When powered, a motor's holding brake must pull its armature, 79 mm across with a 26 mm bore, over a 0.2 mm gap against six springs of 81 N; this part is the magnet's iron. From its pole face: the coil is 43.3 mm inside, 59.3 outside and 12.7 long, has 840 turns, and carries at least 0.5 A when hot. The springs are 7 mm across, sit at radius 34.5 every 60° from 0°, and measure 15.5 mm from the armature's face when the brake is applied. Posts 8 mm across end on the pole face at radius 35.5 (45°, 135°, 270°), with M4 screws through them. Two 1.4 mm leads arrive at the top at radius 36.5. A 12 mm shaft passes through, and a wall stands 20.3 mm behind. Annual need: 6,000.

Low-carbon steel carries flux well and is cheap, so the body is turned and bored from S235 round bar, milled, and ground on the pole face that bounds the gap.

The coil's pocket runs from radius 21.5 to 29.8 and is 14 mm deep, with room for potting. Inside it, down to the 26 mm bore, lies an inner pole of 921 mm². Pulling 486 N takes about 0.93 T there and 1.2 T in the 5.3 mm back wall, so neither saturates. The two air gaps need about 230 ampere-turns, and the coil gives 0.5 × 840 = 420.

The spring pockets are 7.4 mm wide and 15.3 mm deep, which with the 0.2 mm gap makes the fitted 15.5. The M4 heads lie in notches 4.5 mm deep at the rear, so nothing stands out of the 19.3 mm length. An 8 mm slot at the top brings the leads in to the coil.

The model, in build123d:

```python
"""Magnet body."""

import math
from build123d import *

LEAD_IN = 0.5  # chamfer of the rear rim
CLEAR = {2: 2.2, 2.5: 2.8, 3: 3.4, 4: 4.5, 5: 5.5}  # clearance holes
UP = (Align.CENTER, Align.CENTER, Align.MIN)


def polar(radius, angle):
    return radius * math.cos(math.radians(angle)), radius * math.sin(math.radians(angle))


def circle_of(radius, count, start=0):
    return [polar(radius, start + k * 360 / count) for k in range(count)]


BRAKE_D = 79
BRAKE_BORE = 26
MAGNET_BODY_L = 19.3
COIL_R0 = 21.5
COIL_R1 = 29.8
COIL_DEEP = 14
AIR_GAP = 0.2
SPACER_R = 35.5
SPACER_ANGLES = (45, 135, 270)  # uneven, so that the brake fits one way only
SPACERS, SPRINGS = [polar(SPACER_R, angle) for angle in SPACER_ANGLES], circle_of(34.5, 6)
SPRING_FITTED = 15.5
SPRING_POCKET = 7.4
HEAD_NOTCH_W = 8
HEAD_NOTCH_DEEP = 4.5
LEAD_SLOT_W = 8
LEAD_SLOT_DEEP = 12


def seat(d, mouth, floor, lead=LEAD_IN):
    """Contour of a bore or of a shaft's seat (negative lead), from its chamfered mouth inward."""
    return [(d / 2 + lead, mouth), (d / 2, mouth + math.copysign(lead, floor - mouth)), (d / 2, floor)]


def half_section(points):
    with BuildSketch(Plane.XZ) as sketch:
        Polygon(*points, align=None)
    return sketch.sketch


def ring_section(outer, inner):
    with BuildSketch() as sketch:
        Circle(outer / 2)
        Circle(inner / 2, mode=Mode.SUBTRACT)
    return sketch.sketch


def radial_slots(radius, angles, width):
    """Slots from a round end at the radius out through the rim."""
    with BuildSketch() as sketch:
        for angle in angles:
            with Locations(polar(radius + width / 2, angle)):
                SlotCenterToCenter(width, width, rotation=angle)
    return sketch.sketch


MAGNET_BODY_OUTSIDE = seat(BRAKE_D, MAGNET_BODY_L, 0, -LEAD_IN)
POCKET_DEEP = SPRING_FITTED - AIR_GAP

with BuildPart() as part:
    revolve(half_section([*MAGNET_BODY_OUTSIDE, (BRAKE_BORE / 2, 0), (BRAKE_BORE / 2, MAGNET_BODY_L)]), Axis.Z)
    extrude(ring_section(2 * COIL_R1, 2 * COIL_R0), COIL_DEEP, mode=Mode.SUBTRACT)
    with Locations((0, (COIL_R1 + BRAKE_D / 2) / 2, 0)):
        Box(LEAD_SLOT_W, 14, LEAD_SLOT_DEEP, align=UP, mode=Mode.SUBTRACT)
    with Locations(SPRINGS):
        Cylinder(SPRING_POCKET / 2, POCKET_DEEP, align=UP, mode=Mode.SUBTRACT)
    with Locations(SPACERS):
        Hole(CLEAR[4] / 2)
    extrude(Pos(0, 0, MAGNET_BODY_L) * radial_slots(SPACER_R, SPACER_ANGLES, HEAD_NOTCH_W), -HEAD_NOTCH_DEEP, mode=Mode.SUBTRACT)

result = part.part
```
